Turning a regulator's knob must compress a spring by 7.2 mm, to 711 N, in 4 to 8 turns, and the setting must hold by itself. This part joins knob and spring. Heights are from the underside of the bonnet's roof.

- Roof: M8 thread, from 0 to 7.5. Below it is a room of 27 mm diameter.
- Spring button: a socket of 5 mm with a conical floor of 140 degrees, whose rim is at -4.0 when the spring begins to press. The button doesn't turn.
- From there the knob may be backed out by 1 mm and must then stop; it must not come off.
- Knob: a web 4 mm thick, its underside at +18.7 in the same position, with a slot 6.25 wide. Two M8 nuts, 4 high, clamp it, and their height is set on test.
- Hand torque: up to 2 N m.
- 1,500 a year, in dry indoor air.

M8 with its 1.25 mm pitch gives 7.2 mm in 5.75 turns and locks itself. At full load the nose, the thinnest section under load, carries 711 / 16.6 = 43 MPa.

A collar of 11 mm, 1.5 thick, lies below the thread. It meets the roof after 1 mm of backing out, so the screw can't leave the bonnet. The screw therefore goes in from below.

The nose is 4.6 mm across and ends in a blunt 140 degree cone that fits the button's floor. It stays central, and its small radius keeps friction low.

Two flats, 6 mm apart, drive the knob. They begin 1.5 mm below the web, so the nuts and the knob can be moved when the highest pressure is set. The screw ends at +27, just above the upper nut.

It is turned from 303, which cuts freely and doesn't rust; only the flats are milled.

CAD program (build123d, mm):

```python
"""Adjusting screw.

Z is 0 at the collar's upper face, which is 1 mm below the roof when the spring begins to press.
ROOF_Z and the other heights among the constants count from the regulator's base, 82 mm below the roof.
"""

from math import radians, tan
from build123d import *

M8 = (8, 1.25, 6.8)
POINT = 140
FEED_D = 5
ROOF_Z = 82
BOSS_TOP = 89.5
BUTTON_Z = 76.5
BUTTON_T = 2.5
SCREW_TOP = 109
SCREW_AF = 6
NUT_T = 4
TURNS, IDLE_TURNS = 5.75, 0.8  # from where the spring begins to press: in to 100 psi, and out to the stop
SCREW_COLLAR_D = 11
SCREW_COLLAR_T = 1.5
SCREW_Z = ROOF_Z - IDLE_TURNS * M8[1]
NUT_Z = BOSS_TOP + TURNS * M8[1]  # the lower nut stops the knob on the bonnet
WEB_Z = NUT_Z + NUT_T
FLATS_Z = WEB_Z - 1.5  # leaves room to set the nuts for the highest pressure
CUT = Mode.SUBTRACT


def turned(*outline, mode=Mode.ADD, on=Plane.XY):
    """Revolves an outline of (diameter, height) about the plane's normal."""
    with BuildSketch(Plane(on.origin, on.x_dir, -on.y_dir)) as section:
        Polygon(*[(d / 2, z) for d, z in outline], align=None)
    revolve(section.sketch, Axis(on.origin, on.z_dir), mode=mode)


def rod(d, low, high, mode=Mode.ADD, on=Plane.XY):
    turned((0, low), (d, low), (d, high), (0, high), mode=mode, on=on)


def root(thread):
    return round(thread[0] - 1.55 * thread[1], 1)


def relief(thread):
    return round(1.6 * thread[1], 1)


def stud(thread, shoulder, tip, nose=None):
    """A male thread, with a relief at its shoulder and a chamfer at its tip."""
    d, core, way = thread[0], root(thread), 1 if tip > shoulder else -1
    first, last = shoulder + way * relief(thread), tip - way * (d - (nose or core)) / 2
    turned((0, shoulder), (core, shoulder), (core, first), (d, first), (d, last), (nose or core, tip), (0, tip))


def level(z, at=(0, 0), up=1):
    return Plane((*at, z), x_dir=(1, 0, 0), z_dir=(0, 0, up))


tip, top = BUTTON_Z + BUTTON_T - 1 - SCREW_Z, SCREW_TOP - SCREW_Z
slope = 1 / 2 / tan(radians(POINT / 2))
with BuildPart() as p:
    stud(M8, 0, top)
    rod(SCREW_COLLAR_D, -SCREW_COLLAR_T, 0)  # the collar stops the screw under the bonnet's roof
    turned((0, 0), (FEED_D - 0.4, 0), (FEED_D - 0.4, tip - 0.4 * slope), (2, tip - (FEED_D - 2) * slope), (0, tip - (FEED_D - 2) * slope))
    with BuildSketch(level(FLATS_Z - SCREW_Z)):
        Circle(M8[0])
        Rectangle(2 * M8[0], SCREW_AF, mode=CUT)
    extrude(amount=top, mode=CUT)

result = p.part
```
